- Holds a 650 g gas flow controller upright on the inside of a sheet-steel wall.
- Datum: the wall's inner face, at the height of the controller's middle.
- Controller: flat foot with two M4 threads, one 34.5 mm up and 9 mm to the right, the other 34.5 mm down and 9 mm to the left, as seen from inside, facing the wall. Its gas axis is 12.7 mm from the foot.
- That axis must stand 16.7 mm from the wall, in line with a rigid gas pipe.
- Wall: 1.5 mm thick, with four 5 mm holes, 17 mm apart across and 80 mm apart in height, centred 15 mm above the datum. Once the controller is in, only the wall's outer side can be reached.
- From 50 mm above the datum a pipe nut, 22 mm across its corners, turns on the gas axis.
- Loads: 6.4 N of weight, and the spanner's pull on the pipe joints.
- Dry air near room temperature; 40 a year.

The controller's two threads don't match the wall's four holes, and its foot can't be reached once it is inside. A plate joins the two patterns: the controller is screwed to it on the bench, and four M4 studs pressed into it then pass through the wall and take their nuts from outside.

The gas line sets the thickness: 16.7 − 12.7 = 4 mm. That also leaves over 1 mm behind the pipe nut.

The controller's screws enter from the wall side, so their heads must not stand out. Countersinks 9.2 mm wide and 2.35 mm deep take them in, and the plate lies flat on the wall. The wall's 5 mm holes leave the M4 studs 0.5 mm each way to line up with the pipe.

The outline is 36 × 106 mm, which keeps at least 7.5 mm from each hole's centre to the edge.

It is laser cut from 5052 sheet, soft enough for pressed studs to grip; the countersinks follow.

The part in CadQuery (millimetres):

```python
"""Flow controller plate. Takes the standard MFC foot on two countersunk screws; its four pressed studs stand through the left wall.
The origin is the datum on the wall's inner face; y points up, and z away from the wall."""

import cadquery as cq

CLEAR = {2.5: 2.9, 3: 3.4, 4: 4.5, 5: 5.5, 6: 6.6}
MFC_STUD_PITCH = (17, 80)
MFC_FOOT = [(-9, -34.5), (9, 34.5)]
MFC_DROP = 15
MFC_PLATE = 4
MFC_SINK = 9.2

plate = (
    cq.Workplane("XY")
    .center(0, 9.5)
    .rect(36, 106)
    .extrude(MFC_PLATE)
    .edges("|Z")
    .fillet(3)
    .faces(">Z")
    .workplane(origin=(0, MFC_DROP, 0))
    .rect(*MFC_STUD_PITCH, forConstruction=True)
    .vertices()
    .hole(4)
    # the underside's y runs the other way
    .faces("<Z")
    .workplane(origin=(0, 0, 0))
    .pushPoints([(x, -y) for x, y in MFC_FOOT])
    .cskHole(CLEAR[4], MFC_SINK, 90)
)

result = plate
```
